When a user drops the tips of a pipette, two of these carry the push from a sliding collar down to the stripper plate. Datum z = 0 is the floor of the stripper's hole.
- Stripper (acetal): blind hole, Ø1.45 mm and 5 mm deep. The joint is permanent.
- Collar: a foot from z 58.2 to 60.7 with a Ø2.15 mm hole; above it a pocket 4.5 mm wide whose roof is at z 63.
- The collar pushes down with up to 20 N on each, and must also lift the stripper again, with up to 3.5 N on each.
- Staff must be able to free the collar's end for service.
- In between it slides through a Ø2.25 mm hole.
- Splashes of water and ethanol.
- 10,000 a year.

Both ends carry the push directly: the lower one stands on the hole's floor, the upper one meets the pocket's roof at 63 mm. Neither the press fit nor the clip sees the 20 N. A 2 mm stainless rod of this length buckles only near π² x 193,000 x 0.785 / 63² = 377 N.

The lower end is reduced to a knurled 1.5 mm, which bites into the 1.45 mm hole and holds for good. At the upper end a groove takes a 1.5 mm E-clip just above the collar's foot. The clip lifts the stripper and comes off for service.

The rod is headed from wire. The thin end is extruded, then knurl and groove are rolled. Rolling pushes metal outward, so the clip's end is first thinned to 1.85 mm and still passes the collar's hole.

The model, in build123d:

```python
"""Push rod. Its knurled end is pressed into the stripper; a clip keeps the other in the collar."""

from build123d import *

CUT = Mode.SUBTRACT
CLIP = (1.5, 4, 0.4)
CLIP_PLAY = 0.05
CLIP_END_D = 1.85  # a 2 mm rod's end is thinned to this, so that its groove can be rolled
STRIPPER_TOP = 7.5
PUSH_D = 2
PUSH_KNURL = 1.5
PUSH_X = 2.5
PUSH_L = 63
PUSH_CLIP_X = 63.3


def turned(profile, axis=Axis.X):
    """A round body from (place along the axis, radius) points."""
    with BuildPart() as p:
        with BuildSketch(Plane.XY if axis == Axis.X else Plane.ZX):
            Polygon(*profile, align=None)
        revolve(axis=axis)
    return p.part


def ring(start, end, d, bore=0, axis=Axis.X):
    return turned([(start, bore / 2), (end, bore / 2), (end, d / 2), (start, d / 2)], axis)


def clip_groove(clip, top):
    """The groove for an E-clip that bears on its flank at top."""
    groove, outside, thickness = clip
    return ring(top - thickness - CLIP_PLAY, top, outside, groove, Axis.Z)


def clip_end(d, clip_at, end):
    """The profile of a rod's thinned end."""
    return [(clip_at - 0.8, d / 2), (clip_at - 0.6, CLIP_END_D / 2), (end - 0.15, CLIP_END_D / 2), (end, CLIP_END_D / 2 - 0.15), (end, 0)]


def push_rod_profile():
    knurl, r, shoulder = PUSH_KNURL / 2, PUSH_D / 2, STRIPPER_TOP - PUSH_X + 0.2
    return [(0, 0), (0, knurl - 0.2), (0.2, knurl), (shoulder, knurl), (shoulder + 0.4, r), *clip_end(PUSH_D, PUSH_CLIP_X - PUSH_X, PUSH_L)]


with BuildPart() as p:
    add(turned(push_rod_profile(), Axis.Z))
    add(clip_groove(CLIP, PUSH_CLIP_X + CLIP[2] - PUSH_X), mode=CUT)

result = p.part
```
